The last piece of a robot arm: tools bolt to its face, and behind it sits a force sensor that must feel everything the tool does.

Datum: the middle of the tool face, up being toward the arm.
- Tool face to ISO 9409-1-50-4-M6: 63 mm outside, 31.5 H7 recess, four M6 on a 50 mm circle, a 6 H7 pin hole on that circle at 180°.
- The sensor's face lies at 11.6 mm. It has a 16 mm centring recess 2.5 mm deep, four M5 threads on a 50 mm circle starting at 22.5°, and a slot for a 4 mm pin at 22 mm, 90°.
- The arm's housing surrounds the sensor. Its bore is 84 mm and its end lies at 6.6 mm. It must not touch this part, yet the gap should keep dirt out.
- Load: 160 N, and a moment of 40 N m.
- Only the tool side is open for screwing.

30 a year.

The face has to run true to the sensor, so I turn this part from 6061-T6 and drill both patterns on the mill.

A 63 mm boss, 6.6 mm high, carries the standard face. Above it a disc 83 mm across fills the housing's mouth with 0.5 mm of air all round: the tool's force can only pass through the sensor, and little dirt gets by. A pilot of 15.98 mm, 2 mm high, centres the part on the sensor. A hole for a 4 mm pin, 7 mm deep, clocks it.

The two bolt patterns share the 50 mm circle, turned 22.5° apart. The four M5 screws go in from the tool side with their heads 6 mm deep, below the face, on 5.6 mm of metal. Between a head's counterbore and the next M6 thread 2 mm remain. A moment of 40 N m pulls the worst M5 with 40 / (2 x 0.025) = 800 N, which is light for that size.

The M6 threads run right through, 11.6 mm, and end at the sensor's face. A tool's screws may reach 11 mm into them at most: a longer one presses on the sensor and pushes this part off it, and the tool stays loose. The recess is 6.2 mm deep.

The part in FreeCAD (millimetres):

```python
"""Tool flange."""

import math
import FreeCAD as App
import Part
from FreeCAD import Vector

WRIST_3_OFFSET = 116.6
BAND = 12
TIGHT = 0.02
SMALL_D, SMALL_DROP = 90, 54
KEY_PIN = (4, 10, 6)
REAMER_ROOM = 1  # under a pin in a blind hole
TOOL_DROP = WRIST_3_OFFSET - SMALL_DROP - BAND  # from the tool housing's land down to the flange face
TOOL_BODY, TOOL_WALL, TOOL_WEB = 44, 3, (13, 18)
SENSOR_H = 21
SENSOR_PILOT = (16, 2)
SENSOR_PINS = ((15, 0), (0, 22))
ISO_D, ISO_PCD, ISO_PILOT, ISO_PIN = 63, 50, 31.5, 6  # ISO 9409-1-50-4-M6
METRIC = {3: (0.5, 3.4, 5.5, 2.5), 4: (0.7, 4.5, 7, 3), 5: (0.8, 5.5, 8.5, 4), 6: (1, 6.6, 10, 5), 8: (1.25, 9, 13, 6), 10: (1.5, 11, 16, 8)}
UP, DOWN = Vector(0, 0, 1), Vector(0, 0, -1)


def polar(r, angle, z):
    return Vector(r * math.cos(math.radians(angle)), r * math.sin(math.radians(angle)), z)


def bolt_circle(pcd, count, z, start=0):
    return [polar(pcd / 2, start + 360 * k / count, z) for k in range(count)]


def chamfered(points):
    """A closed outline in which (r, z, c) is a corner chamfered by c."""
    out = []
    for k, (r, z, *c) in enumerate(points):
        for other in (points[k - 1], points[(k + 1) % len(points)]) if c else ():
            share = c[0] / math.dist((r, z), other[:2])
            out.append((r + (other[0] - r) * share, z + (other[1] - z) * share))
        out += [] if c else [(r, z)]
    return out


def section(points):
    """The half section of a round piece, to be revolved about z."""
    corners = [Vector(r, 0, z) for r, z in chamfered(points)]
    return Part.Face(Part.makePolygon(corners + corners[:1]))


def bore(at, way, d, depth):
    """A straight bore that starts a little outside the piece."""
    over = 0.6
    return Part.makeCylinder(d / 2, depth + over, at - way * over, way)


def blind(at, way, d, depth):
    """A blind bore with a drill point."""
    return bore(at, way, d, depth).fuse(Part.makeCone(d / 2, 0, 0.6 * d / 2, at + way * depth, way))


def clearance(points, way, size, depth, seat):
    return [bore(p, way, METRIC[size][1], depth + 0.6).fuse(bore(p, way, METRIC[size][2] + 1, seat)) for p in points]


def tapped(points, way, size, length):
    """Through threads, cut at their major diameter."""
    return [bore(p, way, size, length + 0.6) for p in points]


TOOL_FLANGE_T = TOOL_DROP - TOOL_WEB[1] - SENSOR_H


def tool_flange_profile():
    """Its origin is the middle of the ISO 9409-1-50-4-M6 face."""
    step, r, pilot, top = TOOL_DROP - TOOL_BODY, SMALL_D / 2 - TOOL_WALL - 0.5, SENSOR_PILOT[0] / 2 - TIGHT / 2, TOOL_FLANGE_T + SENSOR_PILOT[1]
    return [(ISO_PILOT / 2, 0, 0.5), (ISO_D / 2, 0, 0.5), (ISO_D / 2, step), (r, step, 0.5), (r, TOOL_FLANGE_T, 0.5), (pilot, TOOL_FLANGE_T), (pilot, top, 0.3), (4, top, 0.3), (4, 6.2, 0.3), (ISO_PILOT / 2, 6.2)]


def tool_flange_holes():
    pins = [blind(polar(ISO_PCD / 2, 180, 0), UP, ISO_PIN, 8), blind(Vector(*SENSOR_PINS[1], TOOL_FLANGE_T), DOWN, KEY_PIN[0], KEY_PIN[2] + REAMER_ROOM)]
    return pins + tapped(bolt_circle(ISO_PCD, 4, 0, 45), UP, 6, TOOL_FLANGE_T) + clearance(bolt_circle(ISO_PCD, 4, 0, 22.5), UP, 5, TOOL_FLANGE_T, seat=6)


profile = tool_flange_profile()
holes = tool_flange_holes()

piece = section(profile).revolve(Vector(0, 0, 0), UP, 360)
for hole in holes:
    piece = piece.cut(hole)

result = piece.removeSplitter()
Part.show(result)
```
